The spray tank of a crop-spraying drone hangs between two rails. The datum is its middle, level with the rubber pads on the rails.

- Hold 50 L of pesticide mix, with about 5 % of air above; show 40, 45 and 50 L.
- Pads: 280 × 22 mm, centred 173 mm to each side. Below them, side pads leave 311 mm.
- Cross members stand 177 mm before and behind; above these, batteries at 184 mm.
- Four M12 screws through the cross members, 50 mm off centre and 49 mm below the datum, must stop it lifting.
- Filler: basket 116 × 236 mm. A lid frame fits round a neck of 144 × 264 mm, 165 mm up.
- Underneath: outlet 24 mm in the middle, drain 14 mm, level switch 12 mm; two pumps on welded bosses.
- A flow meter's 9 mm bosses on one side must pass the rail.
- Load: 1,080 N downward in a hard landing.
- 250 a year.

Chemicals, welded fittings and a large hollow shape at 250 a year point to rotationally moulded HDPE with a 3 mm wall. The process wants generous radii, so the outside edges are 12 mm on the shoulder and 18 mm on the belly.

The tank is a belly with a wider shoulder. The belly, 349 × 312 mm, drops between the rails, 2.7 mm clear of each cross member and lightly pressed by the side pads. The shoulder rests on the pads: 1,080 N on 2 × 280 × 22 mm² is only 0.09 MPa.

The floor falls 15° from both ends to a flat 70 mm long, where outlet, drain and level switch sit, so little mix stays behind. The slopes carry the pumps.

A groove across each end takes the tips of the keeper screws, and a shallow bay lets the meter's bosses pass the rail. Level marks are moulded into one shoulder. The tank is moulded shut; the filler is then routed open and three ports are drilled.

CAD program (FreeCAD, mm):

```python
"""Tank."""

import math
import FreeCAD as App
import Part
from FreeCAD import Vector

UP = (0, 0, 1)
DOWN = (0, 0, -1)
FORE = (1, 0, 0)
AFT = (-1, 0, 0)
LEFT = (0, 1, 0)
RIGHT = (0, -1, 0)
BOTH = (1, -1)
QUARTERS = [(x, y) for x in BOTH for y in BOTH]


def sin(degrees):
    return math.sin(math.radians(degrees))


def cos(degrees):
    return math.cos(math.radians(degrees))


def tan(degrees):
    return math.tan(math.radians(degrees))


def plane(at, facing):
    """A point of a flat face and the unit normal that points out of the body."""
    return Vector(*at), Vector(*facing).normalize()


def wall(a, b, z, lean):
    """The face that stands on the line a to b at height z, looks to its right, and leans back by lean."""
    run = Vector(b[0] - a[0], b[1] - a[1], 0).normalize()
    return plane((*a, z), (run.y * cos(lean), -run.x * cos(lean), sin(lean)))


def end_wall(x, z, lean):
    return wall((x, 0), (x, 1), z, lean)


def side_wall(y, z, lean):
    return wall((1, y), (0, y), z, lean)


ARM_Z = 547  # axes of the arms and middle of the rails
PACK_PITCH = 242  # from the tank's middle to each pack's
RAIL_HEIGHT = 63.5
BAY_HALF = 60  # half the clear length of a pack's bay
KEEPER, KEEPER_Z = (12, 1.5, 16), -12  # nylon screws M12 x 1.5 that keep the tank in
SEAT_PAD = (280, 22, 5)  # under the tank's shoulders, and beside its belly
TANK_Z = ARM_Z + RAIL_HEIGHT / 2 + SEAT_PAD[2]
TANK_WALL, TANK_EDGE, BELLY_EDGE = 3, 12, 18
SHOULDER = (179, 197, 95, 146)  # half length, half width, start of the roof, top; 52.7 litres to the brim
SHOULDER_CORNER, ROOF_LEANS = (26, 42), (40, 32, 23)  # end, corner and side
TANK_BOSS = (18, 9, 8)  # spin-welded on the whole wall, round a blind M5 insert: diameter, height, thread
TANK_TICKS, TICK, TICK_X = (46, 83, 123), (16, 2, 0.6), 30  # the levels of 40, 45 and 50 litres
BELLY_HALF, BELLY_WIDTH, BELLY_CORNER, BELLY_BOTTOM = 174.5, 156, (18, 20), -352  # 2.7 clear of each cross member
KEEPER_FLOOR, KEEPER_LEDGE = PACK_PITCH - BAY_HALF - KEEPER[2], ARM_Z + KEEPER_Z - KEEPER[0] / 2 - 0.3 - TANK_Z
SUMP_HALF, FLOOR_SLOPE, CHINE_Z, CHINE_SLOPES = 35, 15, -320, (5, 21)
SCOOP_ROWS, SCOOP_HALF, SCOOP_START, SCOOP_DEPTH = (-220, -106), 22, 62, 6
NECK, NECK_TOP = (144, 264, 30), 165
FILL_OPENING = (116, 236, 18)
METER_Z = -250
OUTLET_NECK = (32, 2, 24, 14)
TANK_DRAIN = (22, 1.5, 14, 20)
TANK_DRAIN_AT = (0, 54)
LEVEL_AT = (22, 40)
METER_BAY = (46, 13, BELLY_WIDTH - TANK_BOSS[1])  # half length, half height and floor of the recess that lets its bosses pass the rail
ROOF_SIDE = side_wall(SHOULDER[1], SHOULDER[2], ROOF_LEANS[2])
TANK_PORTS = [(OUTLET_NECK[2], (0, 0)), (TANK_DRAIN[2], TANK_DRAIN_AT), (12, LEVEL_AT)]


def block(x, y, z, corner=0):
    """A box between limits, with its upright corners rounded."""
    height = z[1] - z[0]
    box = Part.makeBox(x[1] - x[0], y[1] - y[0], height, Vector(x[0], y[0], z[0]))
    if corner:
        box = box.makeFillet(corner, [e for e in box.Edges if e.BoundBox.ZLength > height / 2])
    return box


def about(half):
    return -half, half


def mirrored(planes, x=1, y=1):
    return [(Vector(p.x * x, p.y * y, p.z), Vector(n.x * x, n.y * y, n.z)) for p, n in planes]


def faceted(planes, edge, inset, quarters):
    """The body inside flat faces and their mirror images, all edges rounded; with inset, the room inside its wall."""
    body = Part.makeBox(2000, 2000, 2000, Vector(-1000, -1000, -1000))
    for x, y in quarters:
        for at, normal in mirrored(planes, x, y):
            at = at - normal * edge
            if max((v.Point - at).dot(normal) for v in body.Vertexes) > 0.001:
                outside = Part.makeBox(8000, 8000, 8000, Vector(-4000, -4000, 0))
                outside.Placement = App.Placement(at, App.Rotation(Vector(0, 0, 1), normal))
                body = body.cut(outside).Solids[0]
    rounded = body.makeOffsetShape(edge - inset, 0.0001, join=0)
    return Part.makeSolid(rounded.Shells[0])


def edges_at(part, z):
    return [e for e in part.Edges if abs(e.BoundBox.ZMin - z) < 0.01 and abs(e.BoundBox.ZMax - z) < 0.01]


def by_place(edges):
    """The edges, each under its middle and length."""
    places = {}
    for e in edges:
        if not e.Degenerated:
            c = e.CenterOfMass
            places[round(c.x, 4), round(c.y, 4), round(c.z, 4), round(e.Length, 4)] = e
    return places


def seams(part, sources):
    """The edges of part where its sources meet, which lie on no edge of the sources."""
    now = by_place(part.Edges)
    before = by_place([e for s in sources for e in s.Edges])
    trimmed = Part.makeCompound([e for place, e in before.items() if place not in now])
    found = []
    for place, e in now.items():
        if place in before:
            continue
        first, last = e.ParameterRange
        points = (e.valueAt(first + t * (last - first)) for t in (0.3, 0.6))
        if any(trimmed.distToShape(Part.Vertex(p))[0] > 0.001 for p in points):
            found.append(e)
    return found


def join(body, other, radius):
    """Fuses other to body and rounds the seam."""
    fused = body.fuse(other).Solids[0]
    return fused.makeFillet(radius, seams(fused, [body, other])).Solids[0]


def carve(body, tools, radius):
    """Cuts tools from body and rounds the rims."""
    carved = body.cut(tools).Solids[0]
    return carved.makeFillet(radius, seams(carved, [body, *tools])).Solids[0]


def tank_body(inset=0):
    half, width, eaves, top = SHOULDER
    corner = (half, width - SHOULDER_CORNER[1]), (half - SHOULDER_CORNER[0], width)
    shoulder = [end_wall(half, 0, 0), wall(*corner, 0, 0), side_wall(width, 0, 0),
                end_wall(half, eaves, ROOF_LEANS[0]), wall(*corner, eaves, ROOF_LEANS[1]), ROOF_SIDE,
                plane((0, 0, top), UP), plane((0, 0, 0), DOWN)]
    belly = [end_wall(BELLY_HALF, 0, 0),
             wall((BELLY_HALF, BELLY_WIDTH - BELLY_CORNER[1]), (BELLY_HALF - BELLY_CORNER[0], BELLY_WIDTH), 0, 0),
             side_wall(BELLY_WIDTH, 0, 0),
             end_wall(SUMP_HALF, BELLY_BOTTOM, FLOOR_SLOPE - 90),
             plane((0, BELLY_WIDTH, CHINE_Z), (tan(CHINE_SLOPES[0]), tan(CHINE_SLOPES[1]), -1)),
             plane((0, 0, eaves / 2), UP), plane((0, 0, BELLY_BOTTOM), DOWN)]
    floor = BELLY_WIDTH - SCOOP_DEPTH

    body = faceted(shoulder, TANK_EDGE, inset, QUARTERS)
    body = join(body, faceted(belly, BELLY_EDGE, inset, QUARTERS), 3 + inset)

    neck = block(about(NECK[0] / 2 - inset), about(NECK[1] / 2 - inset), (eaves + 20, NECK_TOP - inset), NECK[2] - inset)
    body = join(body, neck, 5 + inset)
    body = body.makeFillet(6 - inset, edges_at(body, NECK_TOP - inset)).Solids[0]

    for z in SCOOP_ROWS:
        scoop = [plane((0, floor, z), RIGHT), plane((0, width, z), LEFT),
                 plane((SCOOP_START, floor, z), (-1, -1, 0)), plane((2 * half, 0, z), FORE),
                 plane((0, floor, z + SCOOP_HALF), (0, -1, 1)), plane((0, floor, z - SCOOP_HALF), (0, -1, -1))]
        body = body.cut([faceted(scoop, 8, -inset, [quarter]) for quarter in QUARTERS]).Solids[0]

    length, height, back = METER_BAY
    bay = [plane((0, back, 0), RIGHT), side_wall(width, 0, 0), plane((length, back, 0), (2, -1, 0)),
           *(plane((0, back, METER_Z + s * height), (0, -1, 2 * s)) for s in BOTH)]
    body = carve(body, [faceted(bay, 3, -inset, [(1, 1), (-1, 1)])], 4 - inset)

    groove = [plane((KEEPER_FLOOR, 0, 0), AFT), end_wall(2 * half, 0, 0), plane((0, 0, KEEPER_LEDGE), DOWN),
              plane((KEEPER_FLOOR, 0, KEEPER_LEDGE + KEEPER[0] + 3), (-1, 0, 1)),
              plane((0, 0, KEEPER_LEDGE + 3 * KEEPER[0]), UP), side_wall(width, 0, 0)]
    body = carve(body, [faceted(groove, 2, -inset, [(s, 1), (s, -1)]) for s in BOTH], 4 - inset)

    if not inset:
        ticks = [block([TICK_X + x for x in about(TICK[0] / 2)],
                       (-width, TICK[2] - width + max(0, z - eaves) * tan(ROOF_LEANS[2])),
                       [z + h for h in about(TICK[1] / 2)]) for z in TANK_TICKS]
        body = body.cut(ticks).Solids[0]
    return body


def make_tank():
    skin = tank_body().Shells[0]
    room = tank_body(TANK_WALL).Shells[0]
    room.reverse()
    tank = Part.Solid(Part.makeCompound([skin, room]))
    opening = block(about(FILL_OPENING[0] / 2), about(FILL_OPENING[1] / 2), (NECK_TOP - 5, NECK_TOP), FILL_OPENING[2])
    ports = [Part.makeCylinder(d / 2, 5, Vector(*at, BELLY_BOTTOM)) for d, at in TANK_PORTS]
    return tank.cut([opening, *ports]).Solids[0]


result = make_tank()
Part.show(result)
```
